- Hot plate for four sandwiches of 100 x 105 x 12 mm slices, edges pinched, 15 mm of room when shut. Two equal plates face each other, one turned over about the y axis: 200,000 a year.
- Datum: centre of the rim plane; y rearward, z up.
- Hinge axis y 129, z 0. Each pin enters from x ±45: knurl 4.08 for 8 mm, then 3.8 shank to 20 mm. The lid stops at 100° and takes 50 N there, 309 mm from the axis.
- Cool supports, top z −7.5: screws of 2.9 at (±78, 124); 7 mm washers at (±76.5, −124.5), 92 N each, with hold-down pads at z −5.5.
- Carries a 650 W tube, 6.5 across; a thermostat (face 16, holes 24 apart, bracket 5.8 behind the face); a fuse in a 6 x 44 sleeve; an M4 earth; three wires crossing the hinge in a 5.8 sleeve. A clip holds each sleeve, its M3 screw 5.9 beside the sleeve's axis.
- Heat shield at z −27. Runs at 200 °C, in fat.

Aluminium spreads the heat, and die casting gives pockets, heater channel and hinge in one piece. A380 is cast with a 2.5 mm wall and mostly 3° of draft, then drilled, tapped and PTFE coated on its face. The back stays bare, so that the earth ring and the thermostat lie on metal.

Lands 5 mm below the rim pinch the bread; pocket floors lie 5 mm deeper. The heater loops under all four pockets in a channel whose lips are staked over it.

A barrel on one side and a knuckle on the other let equal plates mesh. Pins press into 4.0 holes and float in 4.2 ones. The barrel is hollow, with a 6 mm duct for the wires. At 100° a tail meets the other plate's shelf; ribs under the hinge eyes carry that load into the pockets' backs.

The plate grows 0.6 mm between its rear screws, so their holes are slots, 4.4 long. The front tongues slide. Each is 14 x 2 and sees 54 MPa.

The rim falls 0.15 mm toward the hinge, so the fronts meet first.

The model, in FreeCAD:

```python
"""Cooking plate."""

import FreeCAD as App
import Part
from FreeCAD import Vector
from math import atan, cos, degrees, radians, sin, sqrt, tan

STOP = 100  # the lid's angle at its stop
PLATE_W, PLATE_L, PLATE_R, PLATE_WALL, DIE_DRAFT = 225, 238, 9, 2.5, 3
PITCH_X, PITCH_Y, DIVIDER, CELL_R, CELL_SLOPE = 111.5, 118, 2, 7, 12
CELLS = [(sx * PITCH_X / 2, sy * PITCH_Y / 2) for sx in (-1, 1) for sy in (-1, 1)]
LAND, FLOOR, POCKET_SLOPE = -5, -10, 25
UNDER, BACK = LAND - PLATE_WALL, FLOOR - PLATE_WALL
BREAD_FOOT, BREAD_HEEL, BREAD_WAIST = (0, -49.5), (44, -43), (40, -12)
BREAD_SHOULDER, BREAD_CROWN, HEEL_R, SHOULDER_R = (51, 35), (0, 48), 10, 19
MARK_PITCH, MARK_L, MARK_H = 23, 66, 1.6
RIM_FALL = 0.15  # the rim falls toward the hinge, so that the plates meet at the front first
TAB_W, SCREW_CLEAR, TAB_SLOT, TAB_SEAT_D = 10, 3.4, 4.4, 7  # the slots let the hot plate grow in width
REAR_TABS, TAB_TOP, TAB_SEAT = [(s * 78, 124) for s in (-1, 1)], -3, -3.8
TONGUES, TONGUE_W, TONGUE_L, TONGUE_TOP = [(s * 76.5, -124.5) for s in (-1, 1)], 14, 16, -5.5  # they slide under the hold-down pads as the plate grows
HINGE_Y, BARREL_R, BARREL_L, KNUCKLE_END, END_PLAY = 129, 5, 36, 45, 0.8
DUCT_R, EYE_WALL = 3, 2.8
GUSSET_T, GUSSET_END, GUSSET_Z, BARREL_WEB, KNUCKLE_WEB = 2.7, 72, -16.5, -2.5, -1.4  # they carry 50 N at the handle against the stop
TAIL, TAIL_T, SHELF_TOP = 2.6, 1.3, -5.5  # at the lid's stop, each plate's tail lies flat on the end of the other's shelf
SHELF_END = HINGE_Y + BARREL_R * cos(radians(STOP + DIE_DRAFT))
EYE_WALLS = [-KNUCKLE_END + EYE_WALL / 2, -BARREL_L - END_PLAY - EYE_WALL / 2, BARREL_L - 3 * EYE_WALL, BARREL_L - EYE_WALL / 2]
KNUCKLE_HOLE, BARREL_HOLE = 4, 4.2  # the pin's knurl is pressed into the knuckle, and its shank floats in the barrel
HEATER_D = 6.5
LOOP_R = 18
CHANNEL_END = 25
CHANNEL_W = 10.5
LOOP_SIDE, LOOP_WAIST, LOOP_ROWS = 86, 26, (94, 40, -28, -86)  # the heater makes a horseshoe under each pocket
HEATER_Z = BACK - 0.5 - HEATER_D / 2
STAKE_H, STAKE_LEAN = 2, 0.5  # the channel's lips
BOSS_Z, EARTH_Z, EARTH_AT, STAT_HOLES = -13, -17, (-14, 109), 24  # disc thermostat with holes 24 apart
STAT_BOSSES = [(s * STAT_HOLES / 2, 0) for s in (-1, 1)]
FUSE_SLEEVE_D = 6
FUSE_SLEEVE_L = 44
FUSE_STOP = 1.5
FUSE_AT = (0, 64, (UNDER + BOSS_Z) / 2)  # further from the heater than the thermostat is, so that it stays under 200 C
WIRE_AT = (21, 110, FUSE_AT[2])
CLIP_OFFSET = 5.9
CLIPS = [(x - CLIP_OFFSET, y) for x, y, _ in (FUSE_AT, WIRE_AT)]


def copies(part, spots):
    """The part repeated at each of the spots."""
    return [part.translated(Vector(x, y, 0)) for x, y in spots]


def polygon(points):
    """A closed wire with straight sides."""
    return Part.Wire([Part.makeLine(a, b) for a, b in zip(points, points[1:] + points[:1])])


def rounded(points, r):
    """The edges of a line through the points with its corners rounded. It is closed if it ends where it starts."""

    def bend(a, corner, b):
        to_a, to_b = (a - corner).normalize(), (b - corner).normalize()
        half = to_a.getAngle(to_b) / 2
        middle = (to_a + to_b).normalize()
        return [corner + to_a * (r / tan(half)), corner + middle * (r / sin(half) - r), corner + to_b * (r / tan(half))]

    closed = points[0] == points[-1]
    if closed:
        points = points + [points[1]]
    stops = [bend(a, corner, b) for a, corner, b in zip(points, points[1:], points[2:])]
    stops = stops + stops[:1] if closed else [[points[0]]] + stops + [[points[-1]]]
    edges = []
    for stop, following in zip(stops, stops[1:]):
        if len(stop) == 3:
            edges.append(Part.Arc(*stop).toShape())
        edges.append(Part.makeLine(stop[-1], following[0]))
    return edges


def block(x, y, w, l, z0, z1, draft, r=0):
    """A block w x l at z0 that narrows toward z1 by its draft, or widens if that is negative."""
    grow = -abs(z1 - z0) * tan(radians(draft))

    def outline(z, g):
        u, v = w / 2 + g, l / 2 + g
        corners = [Vector(x + a * u, y + b * v, z) for a, b in ((-1, -1), (1, -1), (1, 1), (-1, 1))]
        return Part.Wire(rounded(corners + corners[:1], r + g)) if r else polygon(corners)

    return Part.makeLoft([outline(z0, 0), outline(z1, grow)], True, True)


def cones(spots, d, z0, z1, draft):
    """Round bosses or core pins, d across at z0, that widen toward z1."""
    h = abs(z1 - z0)
    way = Vector(0, 0, 1 if z1 > z0 else -1)
    cone = Part.makeCone(d / 2, d / 2 + h * tan(radians(draft)), h, Vector(0, 0, z0), way)
    return copies(cone, spots)


def bread(z, grow=0):
    """The outline of a pocket: a slice of tin loaf."""
    left = lambda p: Vector(-p.x, p.y, p.z)
    heel, waist, shoulder = Vector(*BREAD_HEEL, 0), Vector(*BREAD_WAIST, 0), Vector(*BREAD_SHOULDER, 0)
    foot, crown = Vector(*BREAD_FOOT, 0), Vector(*BREAD_CROWN, 0)
    side = Part.Circle(heel, waist, shoulder)

    def corner(p, arc, r):
        """The rounded corner near p, from the arc to the hollow side: its start, middle and end."""
        a, b = arc.Radius - r, side.Radius + r
        across = side.Center - arc.Center
        d = across.Length
        across.normalize()
        along = (a**2 - b**2 + d**2) / (2 * d)
        off = Vector(-across.y, across.x, 0) * sqrt(a**2 - along**2)
        foot_point = arc.Center + across * along
        centre = min((foot_point + off, foot_point - off), key=lambda c: (c - p).Length)
        start = (centre - arc.Center).normalize()
        end = (side.Center - centre).normalize()
        middle = (start + end).normalize()
        return [centre + way * (r + grow) for way in (start, middle, end)]

    right = corner(heel, Part.Circle(left(heel), foot, heel), HEEL_R)
    right.append(waist + (side.Center - waist).normalize() * grow)
    right += corner(shoulder, Part.Circle(shoulder, crown, left(shoulder)), SHOULDER_R)[::-1]
    points = right + [crown + Vector(0, grow, 0)] + [left(p) for p in right[::-1]] + [foot - Vector(0, grow, 0), right[0]]
    points = [p + Vector(0, 0, z) for p in points]
    return Part.Wire([Part.Arc(*points[i : i + 3]).toShape() for i in range(0, len(points) - 1, 2)])


def slice_block(z, height, grow=0):
    """A slice of bread at z, drawn out to a height with the pocket's slope."""
    end = bread(z + height, grow - abs(height) * tan(radians(POCKET_SLOPE)))
    return Part.makeLoft([bread(z, grow), end], True, True)


def bottom_edges(part):
    """The edges around the part's lowest face."""
    z = min(v.Z for v in part.Vertexes)
    return [e for e in part.Edges if e.CenterOfMass.z < z + 0.001]


def round_mouth(part, r):
    """Round the edge between a pocket and the flat around it."""
    flat = next(f for f in part.Faces if len(f.Wires) > 1)
    mouth = min(flat.Wires, key=lambda w: w.Length)
    return part.makeFillet(r, mouth.Edges)


def cell():
    """The hollow for one sandwich: a land, and in it a pocket with three ridges."""
    wheel = MARK_L**2 / (8 * MARK_H)
    hollow = block(0, 0, PITCH_X - DIVIDER, PITCH_Y - DIVIDER, 0, LAND, CELL_SLOPE, CELL_R)
    hollow = hollow.makeFillet(1, bottom_edges(hollow))
    hollow = hollow.fuse(slice_block(LAND, FLOOR - LAND))
    hollow = hollow.makeFillet(3, bottom_edges(hollow))
    hollow = round_mouth(hollow, 2.5)
    hub = Vector(0, 0, FLOOR - wheel)
    for x, h in ((-MARK_PITCH, 0.9 * MARK_H), (0, MARK_H), (MARK_PITCH, 0.9 * MARK_H)):
        foot = Vector(x - 3.5, 0, FLOOR + h - 2.8)
        far_foot = Vector(x + 3.5, 0, FLOOR + h - 2.8)
        crest = rounded([far_foot, Vector(x, 0, FLOOR + h + 0.2), foot], 0.8)
        section = Part.Face(Part.Wire(crest + [Part.makeLine(foot, far_foot)]))
        ridge = section.revolve(hub, Vector(1, 0, 0), 14).rotated(hub, Vector(1, 0, 0), -7)
        hollow = hollow.cut(ridge)
    return hollow


def along_loop(end, *section):
    """A bar along the heater's loop, which is open for +-end at the rear. Its section is a circle's radius, or rows of (half width, z)."""
    y, second, third, front = LOOP_ROWS
    right = [(end, y), (LOOP_SIDE, y), (LOOP_SIDE, second), (LOOP_WAIST, second), (LOOP_WAIST, third), (LOOP_SIDE, third), (LOOP_SIDE, front)]
    corners = right + [(-u, v) for u, v in right[::-1]]
    path = Part.Wire(rounded([Vector(u, v, HEATER_Z) for u, v in corners], LOOP_R))
    if len(section) == 1:
        profile = Part.Wire([Part.makeCircle(section[0])])
        profile.Placement = App.Placement(Vector(end, y, HEATER_Z), App.Rotation(Vector(1, 1, 1), 120))
    else:
        profile = polygon([Vector(end, y + w, z) for w, z in section] + [Vector(end, y - w, z) for w, z in section[::-1]])
    return path.makePipeShell([profile], True, False)


def hinge_bar(x0, x1, duct=False):
    """A length of the hinge's barrel with its tail and drafted ends, or of the duct in it, which opens to the plate's back."""
    r, front = (DUCT_R, 6.5) if duct else (BARREL_R, 7.5)
    a = radians(DIE_DRAFT)
    rear = (r * cos(a), r * sin(a))
    lean = radians(90 - STOP)
    tip = (rear[0] + TAIL * cos(lean), rear[1] + TAIL * sin(lean))
    knee = [(-r - 0.2, -3.5), (-front + 0.2, -5.5)] if duct else [(-r - 0.05, -0.3), (-front + 0.3, BARREL_WEB + 0.2)]
    tail = [] if duct else [(tip[0] + 0.1, tip[1] - TAIL_T), tip]
    points = [(-rear[0], rear[1]), *knee, (-front, UNDER), (r + 0.4, UNDER), *tail, rear]
    points = [Vector(-KNUCKLE_END - 1, HINGE_Y + u, v) for u, v in points]
    sides = [Part.makeLine(p, q) for p, q in zip(points, points[1:])]
    top = Part.Arc(points[-1], Vector(-KNUCKLE_END - 1, HINGE_Y, r), points[0]).toShape()
    bar = Part.Face(Part.Wire(sides + [top])).extrude(Vector(2 * (KNUCKLE_END + 1), 0, 0))
    return bar.common(block((x0 + x1) / 2, HINGE_Y, x1 - x0 - 0.25, 30, BARREL_R, UNDER - 1, -1.5))


def ducts():
    """The hollows between the hinge's eyes, and a groove that cores the knuckle's web."""
    starts, ends = [EYE_WALLS[0], -2 - EYE_WALL / 2, EYE_WALLS[2]], EYE_WALLS[1:]
    groove = block((starts[0] + ends[0]) / 2, HINGE_Y - 7, ends[0] - starts[0] - EYE_WALL, 9, UNDER, KNUCKLE_WEB - PLATE_WALL, DIE_DRAFT)
    return [hinge_bar(x0 + EYE_WALL / 2, x1 - EYE_WALL / 2, True) for x0, x1 in zip(starts, ends)] + [groove]


def gusset():
    """A rib from under an eye of the hinge to the back of a pocket."""
    points = [(GUSSET_END, UNDER), (GUSSET_END, BACK + 0.5), (HINGE_Y - 27, GUSSET_Z), (HINGE_Y - 6, GUSSET_Z), (HINGE_Y - 0.5, UNDER - 1.3), (HINGE_Y + 2, UNDER)]
    rib = Part.Face(polygon([Vector(-GUSSET_T, y, z) for y, z in points])).extrude(Vector(2 * GUSSET_T, 0, 0))
    return rib.common(block(0, HINGE_Y, GUSSET_T, PLATE_L, UNDER, GUSSET_Z - 1, 2))


def lips(staked):
    """The channel's lips: upright as cast, then staked over the heater."""
    r, end, draft = HEATER_D / 2, HEATER_Z - STAKE_H, STAKE_H * tan(radians(DIE_DRAFT))
    bar = along_loop(CHANNEL_END, (CHANNEL_W / 2 - (STAKE_LEAN if staked else draft), end), (CHANNEL_W / 2, HEATER_Z))
    return bar.cut(along_loop(CHANNEL_END, r) if staked else along_loop(CHANNEL_END, (r + draft, end), (r, HEATER_Z)))


def bridge_cores():
    """Slots that core the channel where it bridges from pocket to pocket; under the pockets the heater lies in a full groove."""
    slots = along_loop(CHANNEL_END, (2.2, HEATER_Z), (1.6, UNDER))
    return slots.cut(copies(slice_block(UNDER + 1, HEATER_Z - UNDER - 2), CELLS))


def plate_body():
    """The plate before its holes are drilled, without the lips."""
    root = CHANNEL_W / 2 + (UNDER - HEATER_Z) * tan(radians(DIE_DRAFT))
    bulge = block(0, 0, PITCH_X - 4, PITCH_Y - 4, UNDER, LAND, 0)
    bulge = bulge.fuse(slice_block(UNDER, BACK - UNDER, PLATE_WALL * tan(radians(45 - POCKET_SLOPE / 2))))
    bulge = bulge.makeFillet(4.5, bottom_edges(bulge))
    bulge = round_mouth(bulge, 0.8)

    body = block(0, 0, PLATE_W, PLATE_L, UNDER, 0, DIE_DRAFT, PLATE_R)
    rim = Part.makeBox(2 * PLATE_W, 3 * PLATE_L, 5, Vector(-PLATE_W, -2 * PLATE_L, 0))
    body = body.cut(rim.rotated(Vector(0, -PLATE_L / 2, 0), Vector(1, 0, 0), -degrees(atan(RIM_FALL / PLATE_L))))
    # heater channel
    body = body.fuse(along_loop(CHANNEL_END, (CHANNEL_W / 2, HEATER_Z), (root, UNDER - 0.8), (root + 0.8, UNDER)))
    body = body.cut(bridge_cores())
    body = body.fuse(copies(gusset(), [(x, 0) for x in EYE_WALLS]))
    body = body.fuse(copies(bulge, CELLS)).cut(copies(cell(), CELLS))
    body = body.cut(along_loop(CHANNEL_END, HEATER_D / 2))
    top_face = max(body.Faces, key=lambda f: f.CenterOfMass.z)
    body = body.makeFillet(0.5, top_face.Edges)
    # rear tabs, front tongues, and the shelf whose end stops the other plate's tail
    edge = PLATE_L / 2 - 1

    def tab_outline(z):
        g = (z - UNDER) * tan(radians(DIE_DRAFT))
        w, y = TAB_W / 2 - g, edge - REAR_TABS[0][1] + g
        points = [Vector(-w, 0, z), Vector(-w, y, z), Vector(w, y, z), Vector(w, 0, z)]
        sides = [Part.makeLine(p, q) for p, q in zip(points, points[1:])]
        return Part.Wire(sides + [Part.Arc(points[-1], Vector(0, w, z), points[0]).toShape()])

    tab = Part.makeLoft([tab_outline(UNDER), tab_outline(TAB_TOP)], True, True)
    body = body.fuse(copies(tab, REAR_TABS))
    body = body.cut(cones(REAR_TABS, TAB_SEAT_D, TAB_SEAT, TAB_TOP, 10))
    for at in REAR_TABS:
        body = body.cut(block(*at, TAB_SLOT, SCREW_CLEAR, UNDER, TAB_SEAT, -DIE_DRAFT, 1.5))
    for x, y in TONGUES:
        body = body.fuse(block(x, y + 3, TONGUE_W, TONGUE_L, UNDER, TONGUE_TOP, DIE_DRAFT, 3))
    body = body.fuse(block(0, (edge + SHELF_END) / 2, 2 * KNUCKLE_END + 1, SHELF_END - edge, UNDER, SHELF_TOP, 0))
    # barrel and knuckle, each on a web
    for x0, x1, top in ((END_PLAY / 2, BARREL_L, BARREL_WEB), (-KNUCKLE_END, -BARREL_L - END_PLAY, KNUCKLE_WEB)):
        body = body.fuse(hinge_bar(x0, x1))
        body = body.fuse(block((x0 + x1) / 2, HINGE_Y - 7.75, x1 - x0 - 0.2, 7.5, UNDER, top, DIE_DRAFT))
    for duct in ducts():
        body = body.cut(duct)
    # bosses for thermostat, clips and earth
    body = body.fuse(cones(STAT_BOSSES + CLIPS, 6, BOSS_Z, UNDER, DIE_DRAFT))
    body = body.fuse(cones([EARTH_AT], 8, EARTH_Z, UNDER, DIE_DRAFT))
    # the sleeved fuse lies between two low stops, and its wires pass over them
    for s in (-1, 1):
        y = FUSE_AT[1] + s * (FUSE_SLEEVE_L + PLATE_WALL + 0.6) / 2
        body = body.fuse(block(FUSE_AT[0], y, FUSE_SLEEVE_D, PLATE_WALL, UNDER, UNDER - FUSE_STOP, DIE_DRAFT, 0.8))
    return body


TAPPED = [((*at, BOSS_Z), 3, 5.1, 5.9) for at in STAT_BOSSES + CLIPS] + [((*EARTH_AT, EARTH_Z), 4, 7.8, 8.9)]
TAP_DRILL = {3: 2.5, 4: 3.3}
EYES = [(-KNUCKLE_END - 1, 1, KNUCKLE_HOLE, KNUCKLE_END - BARREL_L + 2), (BARREL_L + 1, -1, BARREL_HOLE, 3.5 * EYE_WALL + 2)]
staked = True

result = plate_body().fuse(lips(staked)).removeSplitter()
for at, d, thread, depth in TAPPED:
    result = result.cut(Part.makeCylinder(d / 2, thread, Vector(*at)))
    result = result.cut(Part.makeCylinder(TAP_DRILL[d] / 2, depth, Vector(*at)))
for x, way, d, depth in EYES:
    result = result.cut(Part.makeCylinder(d / 2, depth, Vector(x, HINGE_Y, 0), Vector(way, 0, 0)))
Part.show(result)
```
